This cover keeps slurry and stone chips off the milling spindle on a robot's arm. Volume is 60 a year.

Take the spindle's axis as zero. Behind it, a mounting plate 204 mm wide and 25 mm thick lies between -130 and -105 mm. It runs from -175 to +255 mm along the axis. Each of its long edges has M6 threads at mid-thickness, at -150, 40 and 230 mm along the axis. The clamps round the spindle reach 92 mm above the axis, and their corners slope off at 45°.

A plastic cap closes each end, with a lip 18 mm long that fits inside the cover and takes 2.9 mm tapping screws halfway along its length, at heights of -70 and 50 mm on both sides. The head works close to the stone, so keep it slim. The cover comes off whenever someone services the spindle.

One bent sheet can wrap three sides of the head, as the mounting plate closes the fourth. I use 2 mm DC01, laser-cut and powder coated, with four bends of 45°. It can dent but not crack when a chip hits it.

Inside it measures 204 mm, so it slides over the plate's edges and hides that joint from the spray. Its top is 102 mm above the axis inside, 10 mm over the clamps. Bevels of 32 mm take off the two front corners, which would otherwise touch the stone first: the furthest point there drops from 147 to 126 mm from the axis.

The cover is 430 mm long, as is the plate. Six M6 screws hold it from the sides, within easy reach, and eight 3.4 mm holes take the end caps' screws. The whole piece pulls straight off, away from the robot's flange.

The model, in build123d:

```python
"""Shroud."""

from dataclasses import dataclass, replace
from build123d import *

X, Y, Z = Vector(1, 0, 0), Vector(0, 1, 0), Vector(0, 0, 1)
HERE = Location()
CUT = Mode.SUBTRACT
PITCH = {3: 0.5, 4: 0.7, 5: 0.8, 6: 1, 8: 1.25, 10: 1.5, 12: 1.75, 16: 2, 18: 1.5, 20: 2.5, 24: 3, 27: 2, 64: 2}
CLEARANCE = {3: 3.4, 4: 4.5, 5: 5.5, 6: 6.6, 8: 9, 10: 11, 12: 13.5, 16: 17.5, 20: 22, 24: 26}
COUNTERBORE = {5: 10, 6: 11, 8: 15, 10: 18, 12: 20, 16: 26}
WASHERS = {6: (6.4, 12, 1.6), 12: (13, 19.5, 2), 16: (17, 35, 5)}  # ISO 7089, a DIN 25201 wedge-lock pair, and DIN 6340 hardened
BEND_RADIUS = 1.25  # inside, in sheet thicknesses


def seat(origin, normal, x=None):
    """A frame on a face: z along its normal."""
    return Location(Plane(origin, x or (Y if abs(normal.X) > 0.9 else X), normal))


@dataclass(frozen=True)
class Bolts:
    """Like screws on one joint face; z of 'at' points to the heads, which bear 'grip' above it, in counterbores 'sunk' deep; 'fine' is a pitch that isn't the usual one."""
    at: Location
    spots: tuple
    d: int
    length: float
    grip: float = 0
    head: str = "Cap screw"
    sunk: float = 0
    washer: bool = False
    fine: float = 0

    def on(self, frame):
        return replace(self, at=frame * self.at)

    def within(self, frame):
        return self.on(frame.inverse())

    def places(self, height=0.0):
        return [self.at * Pos(x, y, height) for x, y in self.spots]

    @property
    def counterbore(self):
        return WASHERS[self.d][1] + 0.5 if self.washer else COUNTERBORE[self.d]

    @property
    def pitch(self):
        return self.fine or PITCH[self.d]

    @property
    def tap_depth(self):
        return self.length - self.grip + 2 * self.pitch

    @property
    def drill_depth(self):
        return self.tap_depth + 2 * self.pitch


SPINDLE_OUT = 130
BRACKET, BRACKET_Z = (204, 25), (-175, 255)
SHROUD_SHEET, SHROUD_TOP, SHROUD_BEVEL = 2, 104, 32
SHROUD_BOLTS = [Bolts(seat((s * BRACKET[0] / 2, BRACKET[1] / 2 - SPINDLE_OUT, 0), s * X, Z), ((-150, 0), (40, 0), (230, 0)), 6, 12, SHROUD_SHEET, "Button screw") for s in (1, -1)]
END_LIP = 18
END_SCREWS = [[seat((s * (BRACKET[0] / 2 + SHROUD_SHEET), y, z), s * X) for s in (1, -1) for y in (-70, 50)] for z in (BRACKET_Z[0] + END_LIP / 2, BRACKET_Z[1] - END_LIP / 2)]


def disc(d, z0, z1, at=HERE, mode=Mode.ADD, spots=((0, 0),)):
    with Locations(*[at * Pos(x, y, (z0 + z1) / 2) for x, y in spots]):
        Cylinder(d / 2, abs(z1 - z0), mode=mode)


def slab(sketch, z0, z1, at=HERE, mode=Mode.ADD):
    extrude(at * Pos(0, 0, z0) * sketch, z1 - z0, dir=Plane(at).z_dir, mode=mode)


def polygon(points):
    turn = sum(a[0] * b[1] - a[1] * b[0] for a, b in zip(points, [*points[1:], points[0]]))
    return Face(Wire.make_polygon(points if turn > 0 else points[::-1]))


def revolved(profile):
    return Solid.revolve(Plane.XZ * polygon(profile), 360, Axis.Z)


def to_axis(profile):
    return [(0, profile[0][1]), *profile, (0, profile[-1][1])]


def cleared(bolts):
    radius = CLEARANCE[bolts.d] / 2
    sink = [(bolts.counterbore / 2, bolts.grip + z) for z in (0, bolts.sunk)] if bolts.sunk else []
    hole = revolved(to_axis([(radius, 0), (radius, bolts.grip), *sink]))
    add([at * hole for at in bolts.places()], mode=CUT)


def folded(points, thick):
    """The section of bent sheet: its outer corners run anticlockwise."""
    corners = [Vector(*p) for p in points]
    lefts = [Z.cross(b - a).normalized() for a, b in zip(corners, corners[1:])]
    inner = [p + (m + n) * (thick / (1 + m.dot(n))) for p, m, n in zip(corners, [lefts[0], *lefts], [*lefts, lefts[-1]])]
    with BuildSketch(mode=Mode.PRIVATE) as plan:
        add(polygon([tuple(p)[:2] for p in corners + inner[::-1]]))
        for line, radius in ((corners, BEND_RADIUS + 1), (inner, BEND_RADIUS)):
            fillet([v for v in plan.vertices() if any((v.center() - p).length < 0.01 for p in line[1:-1])], radius * thick)
    return plan.sketch


def shroud_corners(inward=0.0, back=-SPINDLE_OUT):
    half, top, bevel = BRACKET[0] / 2 + SHROUD_SHEET - inward, SHROUD_TOP - inward, SHROUD_BEVEL - 0.55 * inward
    return [(half, back), (half, top - bevel), (half - bevel, top), (bevel - half, top), (-half, top - bevel), (-half, back)]


with BuildPart() as shroud:
    slab(folded(shroud_corners(), SHROUD_SHEET), *BRACKET_Z)
    for bolts in SHROUD_BOLTS:
        cleared(bolts)
    for at in END_SCREWS[0] + END_SCREWS[1]:
        disc(3.4, -SHROUD_SHEET, 0, at, CUT)

result = shroud.part
```
